The rod of a robot's hydraulic balancer is always in tension: 35 kN in fast moves, 48 kN if the relief disc bursts.

Datum is the piston's rod-side face. The piston is 32 long, threaded M24 × 2, with a 25.5 mouth 12 deep. A 3 mm O-ring of 21 bore and a 1.4 mm back-up ring on its air side, away from the rod, must seal in that mouth. The rod runs in a 36 mm seal and wiper in a gland 36 thick. At full stretch the other end's eye stands 266 beyond the gland, and the piston must still be at least 15 short of it. The eye is tapped M24 × 2, 31 deep. A bellows cuff, 10 wide with a 30 bore, is clamped right behind the eye. The gland goes on over the eye's end. Outside is stone slurry. 300 a year.

Length comes first: 266 + 36 + 15 is 317, so the shoulders stand 320 apart, and with both threads the rod is 380 long.

It is turned from 42CrMo4, hard chromed and then ground to 35.95 over the chrome, because it slides in the seal and lives near slurry. The weakest section is 21 mm, at the O-ring groove and the relief behind the eye's thread: 48,000 / 346 = 139 N/mm².

At the piston end, two 25.4 mm lands fit the mouth. Between them the groove is 5.55 wide, room for the O-ring and its back-up ring. The outer land is 1.5 wide and supports the back-up ring, and the M24 × 2 thread starts behind it.

At the eye end a 30 mm neck, 10 long, takes the cuff. A cone 5 mm long leads from 33 up to the full diameter, so the gland's seal slides on without being cut. The thread beyond reaches 28 mm, within the eye's 31.

The part in CadQuery (millimetres):

```python
"""Piston rod."""

import cadquery as cq

RELIEF = 4.15
PLAY = 0.05
GROOVES = {1.78: (2.4, 1.35), 2: (2.7, 1.5), 3: (RELIEF, 2.25)}  # an O-ring's cord: width and depth of its groove, for 25% squeeze
THREAD_CORD = 3
BACKUP = 1.4  # each O-ring of the balancer has a back-up ring this thick on its air side, in a groove that much wider
ROD = 36
ROD_LENGTH = 320
ROD_THREAD = 24
PISTON = 32
CUFF = 10
CUFF_SEAT = 30

ROD_NECK = 21
RING_LAND = 3
ROD_LAND = 1.5
PISTON_MOUTH = ROD_NECK + 2 * GROOVES[THREAD_CORD][1]
ROD_GROOVE = (ROD_NECK, -RING_LAND - BACKUP - RELIEF, -RING_LAND)  # diameter, from, to

# half section of (radius, height)
ROD_SECTION = [
    (0, -PISTON),
    (ROD_THREAD / 2, -PISTON),
    (ROD_THREAD / 2, ROD_GROOVE[1] - ROD_LAND),
    (PISTON_MOUTH / 2 - PLAY, ROD_GROOVE[1] - ROD_LAND),
    (PISTON_MOUTH / 2 - PLAY, ROD_GROOVE[1]),
    (ROD_GROOVE[0] / 2, ROD_GROOVE[1]),
    (ROD_GROOVE[0] / 2, ROD_GROOVE[2]),
    (PISTON_MOUTH / 2 - PLAY, ROD_GROOVE[2]),
    (PISTON_MOUTH / 2 - PLAY, 0),
    ((ROD - PLAY) / 2, 0),
    # the corner is eased by a cone, over which a seal slides
    ((ROD - PLAY) / 2, ROD_LENGTH - CUFF - 5),
    ((ROD - PLAY) / 2 - 1.5, ROD_LENGTH - CUFF),
    (CUFF_SEAT / 2, ROD_LENGTH - CUFF),
    (CUFF_SEAT / 2, ROD_LENGTH),
    (ROD_NECK / 2, ROD_LENGTH),
    (ROD_NECK / 2, ROD_LENGTH + RELIEF),
    (ROD_THREAD / 2, ROD_LENGTH + RELIEF),
    (ROD_THREAD / 2, ROD_LENGTH + 28),
    (0, ROD_LENGTH + 28),
]

result = (
    cq.Workplane("XZ")
    .polyline(ROD_SECTION)
    .close()
    .revolve(360, (0, 0, 0), (0, 1, 0))
    .faces("<Z or >Z")
    .edges()
    .chamfer(1.5)
)
```
